- Carries a stepper motor and swings its pinion into a rack, held there by a spring.
- Datum: the pivot pin's axis and the plate's underside, 0.1 mm above a steel deck.
- Pivot pin Ø11.95, with 5.3 mm between deck and flange. A second such pin, 70 left and 28 in front, only holds the plate down.
- Motor: NEMA 23, upright, shaft down, 50 left and 12.25 behind. The rack's pitch line runs left to right, 0.25 in front of the pivot.
- Spring: 85 N forward, on an M6 screw 50 left and 24 up; it seats 50 in front of the pivot.
- Thrust: 200 N along the rack. The 20° teeth, module 1.25, then part with 73 N.
- Swing: 3° out of mesh, and 1.5° further in for wear.
- Room: 84 left, 16 right, 47 behind. On one drive in three, a screw head Ø14 also stands on the deck, 20 right and 10 behind.
- 300 a year.

Motor mount, pivot and spring seat must keep their places to one another, so they are one folded piece. It is laser-cut from 5 mm S235, bent once, tapped, and reamed to 12 mm for the pivot. Zinc plating with the bore masked keeps paint out of the 0.05 mm play.

At 5 mm the plate has 0.3 mm of play under the pins' flanges: free to swing, but not to tip. The motor screws get threads 5 mm deep.

Spring and pinion both act 50 mm from the pivot, so the full 85 N reaches the teeth, against 73 N that parts them. The thrust has a lever of only 0.25 mm and hardly turns the plate.

The second pin runs in a slot 12.4 wide and about 18 long. That allows 2.6 mm out, just past the 2.5 mm working depth of the teeth, and 1.3 mm in.

The spring's lug is 24 mm wide: 85 × 24 / (24 × 5² / 6) = 20 MPa.

CAD program (build123d, mm):

```python
"""Drive plate. The origin lies on its underside, 38 left of the pivot's axis and 61 in front of it; x runs right, y back and z up."""

import math
from build123d import *

BACK = Vector(0, 1, 0)
UP = Vector(0, 0, 1)
SIDES = (-1, 1)
PLATE = 6
LEAD_IN = 0.5  # chamfer of seats and hubs
STEPPER_HOLES = 47.14
STEPPER_PILOT = 38.1
TUBE_W = 50
TUBE_H = 100
MODULE = 1.25
PINION_TEETH = 20
PINION_R = MODULE * PINION_TEETH / 2
RACK = 12
TRUCK_GAP = 3
DECK_IN = TUBE_H / 2 + TRUCK_GAP
DECK_OUT = DECK_IN + PLATE
MOTOR_X, MOTOR_Y = -12, TUBE_W + RACK - MODULE + PINION_R
DRIVE_T, DRIVE_Z, DRIVE_HALF, DRIVE_SWING = 5, DECK_OUT + 0.1, 29, 3
PIVOT = (38, 61)
PIVOT_D = 12
KEEPER, KEEPER_SLOT, KEEPER_EAR, PIVOT_EAR = (-32, 33), 12.4, 12, 12  # a second bush, in a slot, only holds the plate down
DRIVE_FOLLOW = 1.5  # the slot runs on past the mesh by this angle, so that the pinion follows 1.3 of run-out and wear
LUG_Y, LUG_HALF, LUG_H, LUG_SLOT = 6, 12, 35, (12, 7)
TENSION_Z = DRIVE_Z + 24


def outline(corners):
    """A flat shape through corners (x, y) or (x, y, radius)."""
    with BuildSketch() as shape:
        Polygon(*[c[:2] for c in corners], align=None)
        for x, y, radius in [c for c in corners if len(c) == 3]:
            fillet(shape.vertices().sort_by_distance((x, y, 0))[0], radius)
    return shape.sketch


def fold(start, end, back, up, t, r, high):
    """A square bend and its flange. start to end is the sharp outside corner; the sheet lies toward back and ends r + t short of it."""
    start, end = Vector(start), Vector(end)
    with BuildPart() as flange:
        with BuildSketch(Plane(start, x_dir=back, z_dir=back.cross(up))):
            with Locations((r + t, r + t)):
                Circle(r + t)
                Circle(r, mode=Mode.SUBTRACT)
            Rectangle(r + t, r + t, align=Align.MIN, mode=Mode.INTERSECT)
            if high > r + t:
                with Locations((0, r + t)):
                    Rectangle(t, high - r - t, align=Align.MIN)
        extrude(amount=(end - start).length, dir=(end - start).normalized())
    return flange.part


def motor_holes(x, y, z):
    return [(x + sx * STEPPER_HOLES / 2, y + sy * STEPPER_HOLES / 2, z) for sx in SIDES for sy in SIDES]


x0, x1, y0, y1, root = KEEPER[0] - KEEPER_EAR, MOTOR_X + DRIVE_HALF, MOTOR_Y - DRIVE_HALF, MOTOR_Y + DRIVE_HALF, LUG_Y + 2 * DRIVE_T
px, py = PIVOT
engaged, parted = ((Vector(KEEPER) - Vector(PIVOT)).rotate(Axis.Z, angle) + Vector(PIVOT) for angle in (-DRIVE_FOLLOW, DRIVE_SWING))
swing = parted - engaged
with BuildPart() as plate:
    with BuildSketch():
        add(outline([(MOTOR_X - LUG_HALF, root), (MOTOR_X + LUG_HALF, root), (MOTOR_X + LUG_HALF, y0 - 10, 5), (px + PIVOT_EAR, py - 11, 10), (px + PIVOT_EAR, py + 11, 10),
                     (x1 + 2, y1, 4), (x0, y1, 4), (x0, root + 1, 6), (MOTOR_X - LUG_HALF, root + 1)]))
        with Locations(engaged + swing / 2):
            SlotOverall(swing.length + PIVOT_D, KEEPER_SLOT, rotation=math.degrees(math.atan2(swing.Y, swing.X)), mode=Mode.SUBTRACT)
    extrude(amount=DRIVE_T)
    with Locations((MOTOR_X, MOTOR_Y)):  # NEMA 23 mount
        Hole(STEPPER_PILOT / 2 + 0.1)
    with Locations(*motor_holes(MOTOR_X, MOTOR_Y, 0)):
        Hole(5 / 2)
    with Locations((*PIVOT, DRIVE_T)):  # the chamfer clears the root of the bush's flange
        CounterSinkHole(PIVOT_D / 2, PIVOT_D / 2 + LEAD_IN, counter_sink_angle=90)
    add(fold((MOTOR_X - LUG_HALF, LUG_Y, 0), (MOTOR_X + LUG_HALF, LUG_Y, 0), BACK, UP, DRIVE_T, DRIVE_T, LUG_H))
    with BuildSketch(Plane.XZ.offset(-LUG_Y)), Locations((MOTOR_X + 1, TENSION_Z - DRIVE_Z)):
        SlotOverall(*LUG_SLOT)
    extrude(amount=-DRIVE_T, mode=Mode.SUBTRACT)

result = plate.part
```
